A delivery robot's drive wheel hangs on a rocking arm, and this part joins the arm to its pivot. It stands on the arm's flat top, which is 45 mm wide, and holds the pivot's axis 25 mm above that face, square to the arm. The pivot, a 12 mm pin, runs in two bought flanged acetal bushes, 14 mm outside and 12 mm long including a 1 mm flange, between fork ears 48 mm apart. Measured along the arm from the pivot's axis, the arm has an M6 thread on its centreline 16 mm to each side, and beside each thread, 14 mm off to opposite sides, a 6 mm locating pin, one of them round and the other a diamond. The pivot carries up to 690 N, with a twist of 25 N·m that tilts the arm sideways, and rocks 4 degrees each way, indoors on wet floors. Wheel alignment depends on this joint. We need 3,000 a year.

The joint must be true rather than strong: with the bushes' middles 35 mm apart, the worse one sees 690 / 2 + 25,000 / 35 = 1,060 N, or 7.4 MPa on 12 x 12 mm. I slice the block from 45 mm square 6061 bar, so the bar's own faces become the top and the two sides, and the ends stay as sawn. The seat is skimmed flat, and the bore is set from it: extruded bar may be crowned by nearly 0.2 mm across this width, which could lean the wheel by half a degree. The block ends up a few tenths under 45 mm high, which harms nothing.

The 45 mm width plus two 1 mm flanges fills 47 of the 48 mm between the ears. One 14 mm bore is reamed right through, so both bushes lie in line, with a 0.5 mm lead-in at each end for pressing them in.

Two 6.6 mm holes take long M6 screws from the top. At 16 mm from the axis they leave 5.7 mm of metal beside the bore, and the 44 mm length leaves 2.7 mm outside them. The two pin holes are reamed to 6.03 mm, so the block slips over its pins with hardly any shake, and are countersunk underneath to find them.

CAD program (CadQuery, mm):

```python
"""Pivot block. It stands on the arm, on a dowel and a diamond pin, and takes the bushes.

Its origin lies on the arm's top, over the wheel's axle; the pivot's axis is 95 mm from there along the arm, at y = -95.
"""

import cadquery as cq

SIDES = (1, -1)
CLEAR = {3: 3.4, 4: 4.5, 5: 5.5, 6: 6.6, 10: 10.5}  # ISO 273
ARM_W = 45
ARM_Z = 125
ARM_H = 25
PIVOT_Y = -95
PIVOT_Z = 175
BLOCK_L, BLOCK_H, BLOCK_SCREW, BLOCK_DOWEL = 44, 45, 16, 14  # the pivot block on the arm
LEAD_IN = 0.5
BUSH = (14, 12, 20, 1)  # outside, length, flange, flange thickness
DOWEL = (6, 14)
SLIP_HOLE = DOWEL[0] + 0.03

BLOCK_SCREWS = [(0, PIVOT_Y + s * BLOCK_SCREW) for s in SIDES]
BLOCK_DOWELS = [(s * BLOCK_DOWEL, PIVOT_Y + s * BLOCK_SCREW) for s in SIDES]
ARM_TOP = ARM_Z + ARM_H

pivot = (
    cq.Workplane("XY")
    .moveTo(0, PIVOT_Y)
    .rect(ARM_W, BLOCK_L)
    .pushPoints(BLOCK_SCREWS)
    .circle(CLEAR[6] / 2)
    .extrude(BLOCK_H)
)
# The dowel holes open downward, so their plane is YX and takes (y, x)
pivot = (
    pivot.copyWorkplane(cq.Workplane("YX"))
    .pushPoints([(y, x) for x, y in BLOCK_DOWELS])
    .cskHole(SLIP_HOLE, DOWEL[0] + 2 * LEAD_IN, 90)
)
pivot = (
    pivot.copyWorkplane(cq.Workplane("YZ", origin=(ARM_W / 2, 0, 0)))
    .pushPoints([(PIVOT_Y, PIVOT_Z - ARM_TOP)])
    .hole(BUSH[0])  # H7, for the bushes
    .faces("<X or >X")
    .edges("%CIRCLE")
    .chamfer(LEAD_IN)
)

result = pivot
```
